Design the control panel of a dust extractor: a plate that holds six devices and screws onto a steel door.

From the panel's centre, the door has an opening 50 mm to each side, from 97 mm below to 104 mm above, and four 4.5 mm holes at ±58 mm across and ±104 mm up and down. The door is flat for 150 mm each way up and down and 150 mm to each side. Inside, it has an M6 earth stud.

The devices are three push buttons and one selector, heads 30 mm across; a vacuum gauge, 80 × 44 mm; and the 400 V main switch, with a knob 70 mm across. All mount in standard 22 mm panel holes, each with a ring nut 29 mm across behind. They are worked with gloves on, so put the gauge at the top and the main switch at the bottom. Dust and splashes; 60 a year.

The panel must cover the door's opening, stay flat under a gloved push and leave space between the controls. It is laser-cut from 3 mm aluminium 5052, which does not rust where the edge of a hole loses its powder coat.

At 138 × 230 mm it laps the opening by at least 11 mm all round and takes in the four screws, whose 4.5 mm holes match the door's.

All six device holes are 22.3 mm. The gauge sits 78 mm above the centre and the main switch 72 mm below it. Between them the three buttons and the selector form a rectangle, 44 mm across and 48 mm high, which leaves 14 mm or more between their heads. The knob then clears the lower row by 11 mm, and the gauge clears the upper buttons by 8. That is the tightest spot for a glove.

Every ring nut falls inside the door's opening. The corners are rounded to 5 mm.

Screws through powder coat are no sure earth for metal that carries a 400 V switch: a loose lead could make the panel live. So it has a fifth small hole, 4.5 mm, on the centre line 9 mm above the centre, for an M4 earth screw. There the screw's head stays 13 mm clear of the buttons and the selector. The back is left bare round that hole, 12 mm across. A nut and a toothed washer clamp the lug of a 4 mm² earth wire there, which runs to the door's stud.

The model, in CadQuery:

```python
"""Fascia."""

import cadquery as cq

FASCIA_W = 138
FASCIA_H = 230
FASCIA_T = 3
FASCIA_BOLTS = [(a * 58, b * 104) for a in (-1, 1) for b in (-1, 1)]
FASCIA_EARTH = (0, 9)  # M4 earth screw; the back is left bare round it, 12 mm across
FASCIA_BUTTONS, FASCIA_SWITCH, FASCIA_GAUGE, FASCIA_KNOB = ((-22, 33), (22, 33), (-22, -15)), (22, -15), (0, 78), (0, -72)

CLEAR = {3: 3.4, 4: 4.5, 5: 5.5, 6: 6.6, 8: 9, 10: 11, 12: 13.5, 16: 17.5}


result = (
    cq.Workplane("XY")
    .rect(FASCIA_W, FASCIA_H)
    .extrude(FASCIA_T)
    .edges("|Z")
    .fillet(5)
    .faces(">Z")
    .workplane(origin=(0, 0, FASCIA_T))
    .pushPoints([*FASCIA_BOLTS, FASCIA_EARTH])
    .hole(CLEAR[4])
    .faces(">Z")
    .workplane(origin=(0, 0, FASCIA_T))
    .pushPoints([*FASCIA_BUTTONS, FASCIA_SWITCH, FASCIA_GAUGE, FASCIA_KNOB])
    .hole(22.3)
)
```
